- Job: one sits at each end of a servo motor's rotor core. It takes the correction weight when the rotor is balanced, and closes off the ends of the magnets.
- Shaft seat: 30.05 mm, knurled under the front ring.
- Core: 60 mm steel, its flat end against the ring. The bonded magnets round it bring it to 67 mm.
- A thin steel band of 67.2 mm bore covers the magnets and runs 4 mm onto the ring, where it is bonded.
- The ring must not short the magnets' flux.
- Weight is to be added, not cut away, so that no chips reach the magnets.
- 3,000 rpm, about 100 °C.
- 12,000 a year.

Steel against the magnets' ends would lead their flux round the air gap, so the ring is aluminium, 6061-T6. It is a plain ring, turned from tube and then drilled.

The bore is 30 mm, a press on the 30.05 mm seat. The outside is 67 mm, level with the magnets, so the band slides over both and has a surface to bond to. Five millimetres of thickness carries the band's 4 mm overlap with the chamfer to spare.

Twelve 5 mm holes at 26 mm radius take balancing putty. They go right through, and the core's end face closes them on the inner side. Their outer edge is at 28.5 mm, inside the core's 30 mm radius, so the putty lies against steel and not against the magnets. The 5 mm of metal outside each hole holds the putty in against rotation. With a hole every 30° there is always one near the light side.

CAD program (build123d, mm):

```python
"""Balance ring."""

from build123d import *

LEAD_IN = 0.5
CORE_BORE = 30
CORE_D = 60
MAGNET_T = 3.5
ROTOR_D = CORE_D + 2 * MAGNET_T
BALANCE_T, BALANCE_R, BALANCE_HOLE, BALANCE_HOLES = 5, 26, 5, 12


def outline(points, plane=Plane.XY):
    """A closed sketch through (x, y) or (x, y, corner radius)."""
    with BuildSketch(plane) as sketch:
        corners = [p[:2] for p in points]
        area = sum(a[0] * b[1] - b[0] * a[1] for a, b in zip(corners, corners[1:] + corners[:1]))
        Polygon(*(corners if area > 0 else corners[::-1]), align=None)
        for radius in sorted({p[2] for p in points if len(p) > 2}):
            spots = [Vector(p[:2]) for p in points if p[2:] == (radius,)]
            fillet([v for v in sketch.vertices() if any((Vector(v) - s).length < 1e-4 for s in spots)], radius)
    return sketch.sketch


def section(points):
    """Half the section of a round piece, through (radius, z)."""
    return outline(points, Plane.XZ)


def ring_section(bore, outside, length, edge):
    a, b = bore / 2, outside / 2
    return section([(a, edge), (a + edge, 0), (b - edge, 0), (b, edge), (b, length - edge), (b - edge, length), (a + edge, length), (a, length - edge)])


with BuildPart() as ring:
    revolve(ring_section(CORE_BORE, ROTOR_D, BALANCE_T, LEAD_IN), Axis.Z)
    with PolarLocations(BALANCE_R, BALANCE_HOLES):  # pockets for balancing putty
        Hole(BALANCE_HOLE / 2)

result = ring.part
```
